In a belt-driven linear axis this part carries the idler wheel on a pressed-in pin and slides 5 mm along a flat face to tension the belt, which pulls the idler with 160 N, 15 mm above that face. From the idler's axis on the face: the wheel's underside is 6 mm up with a 9.5 mm hole in it, the bearing's inner ring (5 x 6.9 mm) must rest 10 mm up, the pin is 4.5 mm, the belt's lower edge runs 7.5 mm up, and an M4 jack screw arrives from the side away from the motor, 6.5 mm left of the middle (looking toward the motor, with the face below) and 8 mm up. A wall stands 29 mm from the axis on the side away from the motor, and the lane is 41 mm wide; 900 are needed a year.

The part has to slide, hold a pin square and take a jack screw, all in a low space. I mill it from 6061-T6 as one piece, 47 x 22 mm.

- **Plate:** 5 mm thick. It clears the wheel by 1 mm, and M4 button heads, 2.2 mm high, still pass 0.3 mm under the belt.
- **Boss:** 8.6 mm across, so it enters the wheel's 9.5 mm hole and gives the pin a 10 mm deep seat. Its last millimetre narrows to 6.8 mm and touches only the inner ring.
- **Lug:** 8 mm long and 12 mm high, tapped M4 right through for the jack screw.
- **Slots:** two, 4.5 mm wide with 5 mm of travel, on the motor side.

The jack pulls 7 mm below the belt, which leaves 160 x 7 = 1.1 N m of tipping. At the end of the slots the screws are 4.5 mm from the tipping edge, so each holds about 125 N.

The part in OpenSCAD (millimetres):

```openscad
// Tensioner.

$fn = 96;

CLEARANCE = 4.5;  // M4
LEAD_IN = 0.5;

TENSIONER_X = [-22, 25];
TENSIONER_W = 22;
TENSIONER_T = 5;
TENSIONER_LUG = [8, 12];
TAKE_UP = 5;
IDLER_SEAT = 10;
PIN_D = 4.5;
PIN_HEAD = [6.8, 2];
TENSIONER_SCREWS = [[18, -5], [18, 5]];
JACK_D = 4;
JACK_Y = 6.5;
JACK_Z = 8;
PIN_BOSS = [8.6, 9];

eps = 0.01;


// A bore down from z = 0 that something is pressed or slid into, with its lead-in.
module seat(d, depth) {
    translate([0, 0, -depth - eps])
        cylinder(d = d, h = depth + 2 * eps);
    translate([0, 0, -2 * LEAD_IN])
        cylinder(r1 = d / 2 - LEAD_IN, r2 = d / 2 + LEAD_IN + eps, h = 2 * LEAD_IN + eps);
}

module slot(length, d) {
    hull()
        for (x = [-length / 2, length / 2])
            translate([x, 0]) circle(d = d);
}


difference() {
    union() {
        translate([TENSIONER_X[0], -TENSIONER_W / 2, 0])
            cube([TENSIONER_X[1] - TENSIONER_X[0], TENSIONER_W, TENSIONER_T]);
        translate([TENSIONER_X[0], -TENSIONER_W / 2, 0])
            cube([TENSIONER_LUG[0], TENSIONER_W, TENSIONER_LUG[1]]);
        cylinder(d = PIN_BOSS[0], h = PIN_BOSS[1]);
        cylinder(d = PIN_HEAD[0], h = IDLER_SEAT);
    }

    translate([0, 0, IDLER_SEAT])
        seat(PIN_D, IDLER_SEAT);

    translate([0, 0, -eps])
        linear_extrude(TENSIONER_T + 2 * eps)
            for (p = TENSIONER_SCREWS)
                translate(p) slot(TAKE_UP, CLEARANCE);

    translate([TENSIONER_X[0] - eps, JACK_Y, JACK_Z])
        rotate([0, 90, 0])
            cylinder(d = JACK_D, h = TENSIONER_LUG[0] + 2 * eps);
}
```
